This pipe empties a process module's sink to the fab's drain at the rear. The rinser above drops 39 litres into the sink within seconds. They must be gone before the next dump, 45 seconds later.

Datum is the sink's outlet, a vertical 63 mm hole at the low end of its gutter. The gutter's floor there is 7 mm above the underside of the PVC sink, and no water may stand round the pipe's mouth. The sink's floor measures 1380 by 780 mm. A frame rail crosses 380 mm behind the outlet's axis; its underside is 67 mm below the gutter's floor. The rear wall's outer face is 1200 mm behind the axis, with a 65 mm hole 147 mm below the gutter's floor. The fab connects to a DN50 stub of 63 mm that stands out 40 mm.

Expect traces of acid, under 60 °C. Joints inside the module are unwelcome. 24 a year.

To avoid joints, the drain is one length of tube with a single bend: down from the gutter, then straight back through the wall. It is PVC, which stands dilute acid below 60 °C and welds to the sink. The tube is 63 mm outside with a 3 mm wall, bent hot.

Its mouth is flush with the gutter's floor, so no rim holds water back. The bend's radius is 126 mm, twice the diameter. Within the drop of 147 mm that leaves 21 mm straight at the top: 7 mm in the sink's floor and 14 mm below it for the weld. The long leg runs level and passes 48 mm under the frame rail.

A head of 147 mm would give 1.7 m/s, and through the 57 mm bore 4.3 litres a second, but only in a full pipe. The water is too shallow to fill it: spread over the sink's floor, 39 litres stand 36 mm deep, some 50 mm above the mouth. The mouth then takes 0.6 x 2550 mm² x 1.0 m/s = 1.5 litres a second, and about 0.3 at the last. At a mean of 0.9 the 39 litres take 43 seconds.

That leaves no margin: as drawn, one pipe can't be relied on to clear the sink in 45 seconds. Before it is made, the sink must get a second pipe of the same size, 100 mm up the gutter, with its own holes in the sink's floor and the rear wall and its own connection to the fab. The two together take about 22 seconds.

CAD program (OpenSCAD, mm):

```openscad
// Drain pipe. DN50; its mouth is the lowest place of the sink.
// y runs back from the cabinet's front and z up from the shop floor:
// the outlet's axis is at y = 700, and the pipe's mouth at z = 527.

$fn = 192;

DEPTH = 1900;
BEARER_Z = 520;
SINK_Z = BEARER_Z + 25;
GUTTER_Y = 700;
GUTTER_Z = [SINK_Z - 8, SINK_Z - 18];
DRAIN_D = 63;
DRAIN_R = 126;
DRAIN_AT = [645, 380];
STUB = 40;

eps = 0.01;
z = DRAIN_AT[1];

// Rod down from the gutter, round the bend and out to the back;
// over lengthens both ends.
module bent(d, radius, over = 0) {
    bend_y = GUTTER_Y + radius;
    bend_z = z + radius;

    translate([0, GUTTER_Y, bend_z - eps])
        cylinder(d = d, h = GUTTER_Z[1] - bend_z + eps + over);

    translate([0, bend_y, bend_z])
        rotate([90, 0, 90])
            rotate([0, 0, 180])
                rotate_extrude(angle = 90)
                    translate([radius, 0])
                        circle(d = d);

    translate([0, bend_y - eps, z])
        rotate([-90, 0, 0])
            cylinder(d = d, h = DEPTH + STUB - bend_y + eps + over);
}

difference() {
    bent(DRAIN_D, DRAIN_R);
    bent(DRAIN_D - 6, DRAIN_R, over = 1);
}
```
